The guide holds a pipette's plunger stops inside its housing. Heights count from the four housing ribs that carry it.

- Ribs: 1.2 mm thick, 5 mm either side of the middle, from 8.6 mm outward to front and back. Bore: Ø22.3 mm here, Ø22.7 mm at 21 mm. Windows front and back, 4.4 mm wide, from 15.8 to 18.7 mm.
- Rod: Ø2.5 mm; its Ø4.5 mm head stops upward at −10 mm, with 4 N.
- Cylinder below: Ø13 mm, rim at −10 mm, to be centred. Its retainer, a Ø10.3 mm ring with a Ø6.4 mm hole, stands above the rim, up to −0.5 mm.
- Blow-out spring, Ø11.5 mm, and its Ø12.4 mm seat land at 2 mm, with 50 N from the thumb.
- Nut: M14 × 0.75, from 15 to 21.4 mm, then a Ø12.6 mm neck for the stop key and, from 24.8 to 26.3 mm, a plain Ø14 mm collar; all ±1.1 mm.
- Stop key: 14 × 1.2 mm, from behind at 22.5 mm, to 6.4 mm from the axis.
- Lock ring at 28 mm: 20 notches, 0.3 mm deep, pressed down with 8 N.
- Ejector legs slide left and right, 18.8 mm apart. Their lugs, 16.2 mm apart, reach under the guide, up to −0.8 mm, and travel 7 mm down.
- 121 °C; 20,000 a year.

Both ends of the plunger's stroke rest on this part, so any give in it changes the dose. PPS-GF40 is stiff and keeps its size through the autoclave.

**Seating.** A 2 mm flange lies on the ribs. The thumb's 50 N presses on four patches of 1.2 × 1.33 mm: 50 / 6.4 = 8 MPa. The lock ring's 8 N outweighs the rod's 4 N, so the guide stays down and adds no play. This flange and a second one higher up centre it with 0.05 mm a side.

**Clips.** Two arms snap into the windows and hold when someone pulls the button. They bend about 0.55 mm over 16 mm: 1.5 × 1.1 × 0.55 / 16² = 0.35% strain.

**Stops and thread.** A central boss reaches down to the rod's head, inside a socket that takes the cylinder's rim. An unscrewing core forms 8.5 mm of thread. Above it a plain counterbore holds the key's slot, which side slides can form.

Four ridges on top, 0.3 mm high, make the clicks. Flats 18.4 mm apart clear the legs.

CAD program (CadQuery, mm):

```python
"""Guide. Carries the upper stop, the lower stop and the nut; its socket steadies the cylinder.

Heights here count from a point 153 mm below the housing's ribs, so the ribs are at GUIDE_Z.
"""

import cadquery as cq

DRAFT = 0.009  # half a degree, on cores and walls
PLAY = 0.1  # a side, between mouldings
SNUG = 0.05  # a side, where one piece centres another
HOUSING_R = 13.6
HOUSING_TOP = 206.5
MOUTH_R = 12.5
PAD = 0.85
HEIGHT = 248
LEG_X = 9.4
BARREL_R = 6.5
BARREL_TOP = 143
ROD_R = 1.25
ROD_Z = 141
ROD_HEAD_H = 2
ROD_HOLE_R = ROD_R + 2 * PLAY
SOCKET_Z, GUIDE_Z, FLOOR_Z, GUIDE_TOP, GUIDE_R = 139, 153, 155, 181, 8.3
CLIP_W, CLIP_Y, CLIP_T, CLIP_R, CLIP_Z, CLIP_TOP = 4, 10.7, 1.1, 11.9, 169, 171.5
SEAT_Z, SEAT_R = 166, 6.2
STOP_Z, STOP_T, STOP_Y, STEADY_T = 175.5, 1.2, 6.4, 1.5
NUT_R = 7
THREAD_TOP = STOP_Z - 1  # above it the guide is counterbored for the stop key and the nut's plain part
SPLINE_R = 7.1
DOGS, DOG_W, DOG_H = 4, 1.8, 0.3


def outline(*corners, plane="XZ"):
    """A closed sketch through corners (u, v) or, rounded, (u, v, radius)."""
    points = [corner[:2] for corner in corners]
    sketch = cq.Sketch().polygon(points + points[:1])
    for u, v, radius in (corner for corner in corners if len(corner) == 3):
        sketch = sketch.reset().vertices(cq.selectors.NearestToPointSelector((u, v, 0))).fillet(radius)
    return cq.Workplane(plane).placeSketch(sketch.reset())


def bore_r(z):
    """Radius of the housing's drafted bore."""
    return MOUTH_R - DRAFT * (HOUSING_TOP - z)


def pad_r(z):
    """Radius of that bore at front and back, where it stands in by PAD and centres the guide."""
    return bore_r(z) - PAD


def steady_r():
    """Radius of what centres the guide's upper end in the housing."""
    return pad_r(STOP_Z - STEADY_T) - SNUG


def guide_mouth():
    """The counterbore above the guide's thread."""
    height = GUIDE_TOP - THREAD_TOP
    return cq.Workplane(obj=cq.Solid.makeCone(NUT_R + PLAY, NUT_R + PLAY + DRAFT * height, height, cq.Vector(0, 0, THREAD_TOP)))


def dogs(count, inner, outer, z):
    """Radial ridges with shallow flanks, which click into the lock ring's notches."""
    ridge = (
        cq.Workplane("YZ", origin=(inner, 0, 0))
        .polyline([(-DOG_W / 2, z), (DOG_W / 2, z), (0, z + DOG_H)])
        .close()
        .extrude(outer - inner)
    )
    ridges = ridge
    for k in range(1, count):
        ridges = ridges.union(ridge.rotate((0, 0, 0), (0, 0, 1), 360 * k / count))
    return ridges


stop, steady, flange, socket = ROD_Z + ROD_HEAD_H, STOP_Z - STEADY_T, pad_r(GUIDE_Z) - SNUG, BARREL_R + SNUG
guide = outline(
    (ROD_HOLE_R + 0.3, stop), (2.6, stop), (2.8, GUIDE_Z, 0.5), (socket - DRAFT * (GUIDE_Z - BARREL_TOP), GUIDE_Z, 0.4),
    (socket + DRAFT * (BARREL_TOP - SOCKET_Z), SOCKET_Z, 0.5), (7.65, SOCKET_Z), (7.8, GUIDE_Z),
    (flange, GUIDE_Z), (flange, FLOOR_Z), (GUIDE_R, FLOOR_Z, 0.5), (GUIDE_R, steady, 0.5), (steady_r() - 0.4, steady),
    (steady_r(), steady + 0.5), (steady_r(), STOP_Z), (GUIDE_R, STOP_Z), (GUIDE_R, GUIDE_TOP), (NUT_R, GUIDE_TOP), (NUT_R, SEAT_Z),
    (SEAT_R + 0.35, SEAT_Z), (SEAT_R + 0.25, FLOOR_Z, 0.4), (ROD_HOLE_R, FLOOR_Z),
).revolve(360, (0, 0, 0), (0, 1, 0))
guide = guide.cut(guide_mouth())

inner = CLIP_Y - CLIP_T
clip = [(inner - 0.7, FLOOR_Z - 0.5), (CLIP_Y + 0.2, FLOOR_Z - 0.5), (CLIP_Y + 0.2, FLOOR_Z), (CLIP_Y, FLOOR_Z + 2), (CLIP_Y, CLIP_Z), (CLIP_R, CLIP_TOP - 0.6), (CLIP_R, CLIP_TOP),
        (inner, CLIP_TOP), (inner, FLOOR_Z, 0.6), (inner - 0.7, FLOOR_Z)]
for side in (1, -1):  # clips keep it in when the button is pulled
    guide = guide.union(outline(*[(side * y, *rest) for y, *rest in clip], plane="YZ").extrude(CLIP_W / 2, both=True))
# their barbs are round, like the bore that they pass
guide = guide.intersect(cq.Workplane("XY").circle(CLIP_R - 0.02).extrude(HEIGHT))
# flats for the ejector's legs
guide = guide.intersect(cq.Workplane("XY").box(2 * LEG_X - 4 * PLAY, 2 * HOUSING_R, HEIGHT, centered=(True, True, False)))
# slot for the stop key
guide = guide.cut(
    cq.Workplane("XY", origin=(0, STOP_Y, STOP_Z)).box(2 * GUIDE_R, GUIDE_R, STOP_T + PLAY, centered=(True, False, False))
)
guide = guide.union(dogs(DOGS, SPLINE_R + 0.2, GUIDE_R - 0.1, GUIDE_TOP))

result = guide
```
